A joint drive lies across a fork in a robot's arm. One ear of the fork is driven; the other turns on a pin. This part closes the drive and supports that pin's bearing. Heights start at the drive's output face.

- Drive end: a rim with a 74 mm recess, 76 mm outside, ending at 50.9 mm. The recess is 1.3 mm deep, and the cover sits on its floor. Three M2.5 × 16 screws, evenly spaced on radius 35, go into threads that start at 41.5 mm. The circuit board's top is at 49.6 mm, with parts above it.
- Limb round the drive: 76.5 mm bore, open at 62 mm.
- Bearing: 17 × 26 × 5 mm, on a 17 mm pin that reaches in to 60.4 mm.
- The fork's ear turns at 65.5 mm.
- A plug enters through an opening 15 mm wide, from 20 mm radius outward, midway between two of the screws.
- Radial load: up to 1.4 kN.
- 400 a year.

The bearing load must reach the limb without bending the drive's small screws. So the rim of this cover is 76.45 mm across and bears in the limb's bore, with 0.05 mm of play, over 9 mm of length.

I turn it from 7075-T6 on both faces, since the bearing seat has to run true with the rim and with the spigot in the drive. The cable opening and screw holes are milled afterwards.

A boss, 34 mm across, rises to 65.2 mm and leaves 0.3 mm to the turning ear. It holds the bearing in a seat 5 mm deep, with 4 mm of wall round it. The floor is relieved by 0.3 mm inside the outer ring, so that the turning inner ring and pin don't rub.

Inside, the cup is 62 mm across and gives the board's parts 8.9 mm of height. The three screw heads are sunk below the outer face.

The model, in CadQuery:

```python
"""Idle cover. The cover of a drive in a fork. Its boss holds the idle bearing, and its rim bears in the limb's bore."""

import cadquery as cq

SLIP = 0.05
BALL_PRESS = 0.01
LEAD_IN = 0.4
HOLE, BORE = 2.7, 4.9  # M2.5 cap screws

BEARING_D, BEARING_WIDTH = 26, 5  # 6803

# The drive. Its Z runs from the output face to the cover
D, LENGTH = 76, 60
FLANGE = 3  # thickness of the output flange
ROLLER_WIDTH = 5
GEAR_WIDTH = 17.5
STATOR_D, STATOR_LENGTH = 64, 13
LID_SCREW = (2.5, 16)  # size, length
SLOT = (20, 15)  # the cover's cable slot: start, width

BOARD, BOARD_GAP, LID = 1.6, 6.5, 1.5
COVER_SPIGOT = (1, 1.4)
IDLE_BOSS = (34, 5.2)
IDLE_PILOT = D + 0.5

shoulder = FLANGE + ROLLER_WIDTH
motor = shoulder + GEAR_WIDTH + 1
back = motor + STATOR_LENGTH + 2
board = back + BOARD_GAP

r, top, (boss, high), seat = (IDLE_PILOT - SLIP) / 2, LENGTH, IDLE_BOSS, (BEARING_D - BALL_PRESS) / 2
floor = top + high - BEARING_WIDTH

# The cup, with its spigot for the recess in the drive's end
inside, low, (step, long) = STATOR_D / 2 - 1, board + BOARD, COVER_SPIGOT
spigot = D / 2 - step - SLIP / 2
cover = (
    cq.Workplane("XZ")
    .polyline([
        (inside, low),
        (spigot - 0.3, low), (spigot, low + 0.3),
        (spigot, low + long),
        (r, low + long),
        (r, top - LEAD_IN), (r - LEAD_IN, top),
        (boss / 2, top),
        (boss / 2, top + high - LEAD_IN), (boss / 2 - LEAD_IN, top + high),
        (seat + LEAD_IN, top + high), (seat, top + high - LEAD_IN),
        (seat, floor),
        (seat - 1.5, floor),
        (seat - 1.5, floor - 0.3),
        (0, floor - 0.3),
        (0, LENGTH - LID),
        (inside, LENGTH - LID),
    ])
    .close()
    .revolve(360, (0, 0, 0), (0, 1, 0))
)

# Clearance holes, counterbored
size, length = LID_SCREW
grip = length - 2 * size
cover = (
    cover.copyWorkplane(cq.Workplane("XY", origin=(0, 0, top)))
    .polarArray((D + STATOR_D) / 4, 60, 360, 3)
    .cboreHole(HOLE, BORE, top - back - grip)
)

# The cable slot
slot = (
    cq.Workplane("XY", origin=(SLOT[0], 0, 0))
    .box(D - SLOT[0], SLOT[1], 2 * LENGTH, centered=(False, True, False))
    .edges("|Z")
    .fillet(3.5)
)
cover = cover.cut(slot)

result = cover
```
